Two small gearmotors turn the oil valves of a knee damper. They need a mount that also holds both valve plugs down in the damper's block. We build 1,500 dampers a year.

The origin lies midway between the valve axes, on the block's flat top. x runs across, y to the rear.

- Valve axes: x ±7 mm. The plugs are 11.45 mm across, flush with the block, and each pushes up with 239 N.
- Block top: x ±15, y −6.5 to +11 mm. A wall rises along the front edge.
- Threads in the block: M2.5 at x ±11, y +7.4 mm. There are no others.
- Motors: a 4 mm boss on each valve axis, and two M1.6 threads 4.5 mm to either side of it in x.

The motors must stay square to the valves. A sealed hood with 1.2 mm walls stands on the mount's side and rear edges and covers the motors and screws.

Both fixing screws lie behind the valves, so the plate works as a short cantilever. The plugs lift with 478 N, 7.4 mm ahead of the screws. In 3 mm stainless 304 that gives 478 × 7.4 / 36.6 = 97 MPa across the screw holes. The plate tips about its rear edge, so each screw pulls with 478 × 11 / 3.6 / 2 = 730 N.

The outline is a plain rectangle of 30 × 17.3 mm, cut by laser. The holes are drilled in a jig, because they set the motors over the valves.

- Two 4.1 mm holes centre the motors by their bosses.
- Four 1.7 mm holes take the motor screws. They are countersunk from below, since the plate must lie flat on block and plugs.
- Two 2.8 mm holes take the M2.5 screws.

CAD program (CadQuery, mm):

```python
"""Motor plate. Its y counts from 33 mm ahead of the brief's origin, so the valve axes lie at y = 33; x and z are the brief's."""

import cadquery as cq

SIDES = (-1, 1)
BLOCK_W = 30
BLOCK_BACK = 44
RIB_BACK = 26.5
VALVE_X = 7
VALVE_Y = 33
MOTOR_PLATE_T, MOTOR_PLATE_SCREW = 3, (11, 40.4)
MOTOR_BOSS = 4
MOTOR_SCREWS = 9


def motor_screws():
    return [(side * VALVE_X + k * MOTOR_SCREWS / 2, 0) for side in SIDES for k in SIDES]


front = RIB_BACK + 0.2

plate = (
    cq.Workplane("XY", origin=(0, front, 0))
    .box(BLOCK_W, BLOCK_BACK - front, MOTOR_PLATE_T, centered=(True, False, False))
    .edges("|Z")
    .fillet(1)
    .faces(">Z")
    .workplane(origin=(0, 0, 0))
    .pushPoints([(side * VALVE_X, VALVE_Y) for side in SIDES])
    .hole(MOTOR_BOSS + 0.1)
    .pushPoints([(side * MOTOR_PLATE_SCREW[0], MOTOR_PLATE_SCREW[1]) for side in SIDES])
    .hole(2.8)
    .faces("<Z")
    .workplane(origin=(0, VALVE_Y, 0))
    .pushPoints(motor_screws())
    .cskHole(1.7, 1.7 + 2 * 0.7, 90)
)

result = plate
```
